Four of these links form the breaker's toggle: an upper pair from the cradle to the knee and a lower pair from the knee to the crossbar. One design should serve all four places, 400,000 a year.

Each link joins two 3 mm pins, 12 mm apart. The knee pin turns in all four links, and the lower pair also turns on the crossbar's arm pin. The upper pair is fixed on its rivet.

Measured from the toggle's centre plane, the inner face of the upper link is at 0.85 mm. The lower link lies outside it, and the main springs' coils begin at 3.4 mm. In the crossbar the slot's floor is 4 mm from the arm pin's axis.

The two main springs pull 105 N each as the toggle snaps over. The upper pair takes this as a push, so 210 / 2 = 105 N a link. The joints are greased and work at every switching.

Two links and their play must fit in 3.4 - 0.85 = 2.55 mm on each side. At 1.2 mm thick they take 2.4 mm and leave 0.15 mm to move in.

The load is small for steel: where a pin bears in its hole, 105 N on 3 x 1.2 = 3.6 mm² is 29 MPa. Wear matters more, since the pins turn in only 1.2 mm of plate. I therefore blank the link from C45, harden it to 48 HRC and phosphate it to hold grease.

The holes are 3.1 mm for the 3 mm pins. Both are pierced at one station, so that their 12 mm spacing repeats from link to link. A width of 6.4 mm leaves 1.65 mm of steel round each hole. The ends are rounded to about 3.2 mm from the pin's axis, which clears the crossbar's floor by 0.8 mm. The two ends are alike, so a link fits either way round and in any of the four places.

The model, in build123d:

```python
"""Link."""

from build123d import *

PIN_PLAY = 0.1
LINK = 12
LINK_W = 6.4
STEEL = 1.2
PIN_D = 3


def mirrored(half):
    """Corners (x, y, radius) of one half, closed by their image in the x axis."""
    return half + [(x, -y, r) for x, y, r in reversed(half)]


def oblong(xs, width, radius):
    return mirrored([(xs[0], -width / 2, radius), (xs[1], -width / 2, radius)])


LINK_OUTLINE = oblong((-LINK_W / 2, LINK + LINK_W / 2), LINK_W, LINK_W / 2 - 0.1)
LINK_HOLES = [((x, 0), PIN_D + PIN_PLAY) for x in (0, LINK)]
CUT = Mode.SUBTRACT


def rounded(corners):
    with BuildSketch() as sketch:
        Polygon(*[c[:2] for c in corners], align=None)
        for x, y, radius in corners:
            if radius:
                fillet(sketch.vertices().sort_by_distance((x, y))[0], radius)
    return sketch.sketch


def plate(plane, corners, thickness, holes=(), mode=Mode.ADD):
    """Extrudes an outline with its holes (place, diameter) to both sides of a plane."""
    with BuildSketch(plane) as sketch:
        add(rounded(corners))
        for place, diameter in holes:
            with Locations(place):
                Circle(diameter / 2, mode=CUT)
    extrude(sketch.sketch, amount=thickness / 2, both=True, mode=mode)


with BuildPart() as link:
    plate(Plane.XZ, LINK_OUTLINE, STEEL, LINK_HOLES)

result = link.part
```
